- Locks one end of a 34.75 mm pivot pin in a loader's hull, against both turning and sliding out.
- Datum: the pin's axis, on the outer face of the 12 mm hull plate.
- The pin ends 4 mm outside the plate. It has a flat there, 11.4 mm from its axis.
- The hull plate has two tapped M6 holes, 25.5 mm from the axis on the flat's side and 44 mm apart.
- A rubber track passes 10 mm from the hull plate. Nothing may stand out past the pin's end.
- If a bush drags, the pin tries to turn with about 90 N·m.
- Must be removable from outside.
- 80 a year.

The 4 mm left beside the track sets the thickness, and the screws must vanish into it too. Countersunk M6 heads do: the sink is 13.5 mm across and 3.45 mm deep, just inside a 4 mm plate.

The keeper is a rectangle of 28 × 68 mm with 4 mm corners. One long edge lies 11.5 mm from the pin's axis, 0.1 mm off the flat.

When the pin tries to turn, the flat's end presses on that edge 13 mm off centre: 90 N·m / 13 mm is about 7 kN. The nearer screw takes some 5.6 kN of it, so high-tensile screws are needed.

S355 is laser-cut, drilled and countersunk. The plate is the same about its middle, so one part serves both ends of the pin.

The model, in build123d:

```python
"""Root keeper."""

from build123d import *

SIDES = (-1, 1)  # left, right
KEEPER_W = 28
KEEPER_PITCH = 44
ROOT_KEEPER_T = 4
CLEAR = {3: 3.4, 4: 4.5, 5: 5.5, 6: 6.6, 8: 9, 10: 11, 12: 13.5, 16: 17.5}


def keeper_plate(thickness):
    """Its working edge lies on x = 0."""
    with BuildPart() as plate:
        with BuildSketch():
            with Locations((KEEPER_W / 2, 0)):
                RectangleRounded(KEEPER_W, KEEPER_PITCH + 24, 4)
        extrude(amount=thickness)
    return plate.part


KEEPER_HOLES, M6_SINK = [(KEEPER_W / 2, side * KEEPER_PITCH / 2) for side in SIDES], 13.5  # ISO 10642 M6

with BuildPart() as keeper:
    add(keeper_plate(ROOT_KEEPER_T))
    with Locations(*[(*at, ROOT_KEEPER_T) for at in KEEPER_HOLES]):
        CounterSinkHole(CLEAR[6] / 2, M6_SINK / 2, counter_sink_angle=90)

result = keeper.part
```
